The far end of a slide's ball screw needs support, sideways only; a bearing at the other end takes the thrust. Use the end face of the slide's base as datum, with heights from its underside.

The screw is steel, about 600 mm long, and the base is aluminium. They see changes of 10 °C. The screw's axis is 50 mm high. A 10 × 19 × 5 mm ball bearing is clipped on its journal, from 1 to 6 mm out from the datum, and the screw's tip is 8.2 mm out.

The base's end is 40 × 20 mm. It has M4 threads 10 mm off centre and 11 mm high, 13 mm deep, and 3 mm slip holes 15 mm off centre and 3.5 mm high, 4 mm deep.

Nothing may stand below the underside, where the slide is mounted, and a plate passes 70.2 mm above it. Half of the slides stand upright, with this end down on a flat foot 9 mm out from the datum, so nothing may stand out further than that. We need 160 a year.

Over 10 °C the aluminium base grows about 0.07 mm more than the steel screw. The bearing must therefore be free to move along its seat, and the bore runs straight through at 19 mm with no shoulder. At 9 mm thick, the plate leaves the bearing 1 mm on one side and 3 mm on the other, and covers the screw's tip.

Two M4 screws hold the plate but do not centre it. Two 3 mm dowels, pressed into its inner face, bring the bore onto the screw's axis. Bore and dowel holes are milled in one holding from that face, in 6061-T6.

The screw heads sink into counterbores on the outside, with 4.6 mm of plate beneath them. The outline is 42 × 65 mm. Its lower edge is flush with the base, and its top stays 5.2 mm under the passing plate. A 0.5 mm lead-in on the outer side lets the bearing start straight.

The model, in FreeCAD:

```python
"""End plate."""

import FreeCAD as App
import Part
from FreeCAD import Vector

CLEARANCE = {2.5: 2.9, 3: 3.4, 4: 4.5, 5: 5.5, 6: 6.6, 8: 9}
COUNTERBORE = {3: (6, 3.4), 4: (8, 4.4), 5: (10, 5.4), 6: (11, 6.4)}
PLATE_DOWEL, DOWEL_OUT = (3, 8), 3  # ISO 2338: across, long
DOWEL_FIT = 0.03  # stock dowel reamers are so much under size for a press fit, and over size for a slip fit
LEAD_IN = 0.5
SIDES = (-1, 1)
PLATE_T = 9
AXIS_Z = 50
MOUNT_Y = 10
SIDE_SLOT_Z = 11
END_PLATE = (42, 65)
BEARING_D = 19
WAYS = {"+X": Vector(1, 0, 0), "-X": Vector(-1, 0, 0)}


def drill(piece, way, level, spots, d, depth, head=(0, 0), lead_in=0):
    """Cuts like holes from the face of the piece that looks one way and lies at level."""
    into = WAYS[way] * -1
    for y, z in spots:
        mouth = Vector(level, y, z)
        for across, deep in (head, (d, depth)):
            if deep:
                piece = piece.cut(Part.makeCylinder(across / 2, deep, mouth, into))
        if lead_in:
            piece = piece.cut(Part.makeCone(d / 2 + lead_in, d / 2, lead_in, mouth, into))
    return piece


PORTS = [(side * MOUNT_Y, SIDE_SLOT_Z) for side in SIDES]
PLATE_DOWELS = [(side * 15, 3.5) for side in SIDES]  # they bring each plate's seat onto the screw's axis
ON_AXIS = [(0, AXIS_Z)]

plate = Part.makeBox(PLATE_T, END_PLATE[0], END_PLATE[1], Vector(0, -END_PLATE[0] / 2, 0))
plate = plate.makeFillet(2, [e for e in plate.Edges if e.BoundBox.XLength > PLATE_T / 2])

# bearing 6800, free to float along it
plate = drill(plate, "+X", PLATE_T, ON_AXIS, BEARING_D, PLATE_T, lead_in=LEAD_IN)
plate = drill(plate, "+X", PLATE_T, PORTS, CLEARANCE[4], PLATE_T, head=COUNTERBORE[4])
plate = drill(plate, "-X", 0, PLATE_DOWELS, PLATE_DOWEL[0] - DOWEL_FIT, PLATE_DOWEL[1] - DOWEL_OUT, lead_in=0.3)

result = plate.removeSplitter()
Part.show(result)
```
